Hot air leaving the front of a tractor's radiator must not flow back over its top to the fan. This part closes that gap under a lift-off dome, and carries a 190 g satellite antenna. Datum: the radiator's front face, on the centreline, level with two M8 threads 200 mm to either side. The core is 560 mm wide and its top edge lies 27 mm below datum. The dome's floor is 112 mm below, and its roof 165 mm above. The dome's inner wall is a half round of 331 mm radius, centred 105 mm behind the face, and the dome slides 20 mm rearward before it lifts. The antenna, 76 mm across and 40 mm tall, has its foot 116 mm up and its axis 45 mm behind the face, on an 80 mm wide bracket joined to this part. Over it the dome's steel roof has a round window of 300 mm, covered with polycarbonate. Volume: 20 a year.

A flat plate against the radiator's top tank can do both jobs. It is laser cut from 3.04 mm S235, which takes the weld of the antenna's bracket.

The crossbar begins 24 mm below datum, just over the core, so it covers no cooling face. Two legs start 275 mm from the centreline, so they cover only the outer 5 mm of the core on each side, and run down to 4 mm above the floor. The top edge stays 4 mm under the roof.

The width follows from the dome's slide. With the dome 20 mm back, its wall is 306 mm from the centreline at this plane, so I stop at 302 mm. With the dome in place the side gap grows to about 12 mm; that small leak is the price of a dome that comes off freely.

In front of the antenna the edge dips to 18 mm above its foot, which leaves the upper 22 mm clear of steel. The dip runs out 150 mm from the centreline, just past the edge of the roof's window. It opens about 70 cm² under the roof, as much as both side gaps together, so some hot air leaks back there too. The dome's slide does not ask for this gap, so it must be shut: a strip of 2 mm polycarbonate, 320 mm wide and 50 mm high, is to be glued across the front of the dip, level with the plate's top edge. The antenna sees through it as it does through the window's cover. Two 9 mm holes take the M8 screws.

The model, in build123d:

```python
"""Dome baffle."""

from functools import cache
from math import cos, radians, tan
from build123d import *

SKIN = 1.9
SHEET = 3.04
CLEAR = {3: 3.4, 4: 4.5, 5: 5.5, 6: 6.6, 8: 9, 10: 11, 12: 13.5, 14: 15.5, 16: 17.5, 24: 26}
BEARERS = (-1395, -1630)
RADIATOR_BOLT_X = 200
DOME_SLIDE = 20
STAY_Z = 1252
NOSE_DECK = 1140
SEAM_Y, SEAM_HALF, SEAM_Z, NOSE_TAPER, ROOF_SLOPE = -620, 300, 1334, 2.7, 6.2
DOME_Y = -1335
BAFFLE_OPENING = (275, 1228)
BAFFLE_GAP = 4
ANTENNA = (-1395, 1368)
ANTENNA_WINDOW = 300
DOME_SKIN = 2
TAPE_THICK = 2
ROOF_DEPTH = DOME_SKIN + TAPE_THICK + SKIN


def outline(*corners):
    """A face through corners (u, v); a third number rounds that corner."""
    with BuildSketch() as face:
        Polygon(*[c[:2] for c in corners], align=None)
        for u, v, radius in (c for c in corners if len(c) > 2 and c[2]):
            fillet(face.vertices().sort_by_distance((u, v, 0))[0], radius)
    return face.sketch


def mirrored(half):
    """Corners of one half, followed by those of the other half."""
    return [*half, *[(-c[0], *c[1:]) for c in half[::-1] if c[0]]]


def holes(diameter, *places):
    """Round holes in the sketch that is being drawn."""
    with Locations(*places):
        Circle(diameter / 2, mode=Mode.SUBTRACT)


def nose_half(y):
    return SEAM_HALF + (SEAM_Y - y) * tan(radians(NOSE_TAPER))


RADIATOR_FACE = 45
RADIATOR_FRONT = BEARERS[0] - RADIATOR_FACE


def roof_z(y):
    return SEAM_Z - (y - SEAM_Y) * tan(radians(ROOF_SLOPE))


DOME_R = nose_half(DOME_Y) * cos(radians(NOSE_TAPER))


@cache
def make_dome_baffle():
    """Closes the gap between the radiator's top tank and the dome, and dips in front of the antenna.

    Drawn flat: Y is the height over the ground, and Z points forward. The datum lies at Y = 1252, on the rear face.
    """
    half = ((DOME_R - SKIN) ** 2 - (DOME_Y + DOME_SLIDE - RADIATOR_FRONT + SHEET) ** 2) ** 0.5 - BAFFLE_GAP
    (inside, lintel), foot, top, dip = BAFFLE_OPENING, NOSE_DECK + BAFFLE_GAP, roof_z(RADIATOR_FRONT) - ROOF_DEPTH - BAFFLE_GAP, ANTENNA[1] + 18
    with BuildPart() as part:
        with BuildSketch():
            add(outline(*mirrored([(inside, lintel, 10), (inside, foot, 5), (half, foot, 5), (half, top, 10), (ANTENNA_WINDOW / 2, top, 20), (60, dip, 20)])))
            holes(CLEAR[8], *mirrored([(RADIATOR_BOLT_X, STAY_Z)]))
        extrude(amount=SHEET / 2, both=True)
    return part.part


result = make_dome_baffle()
```
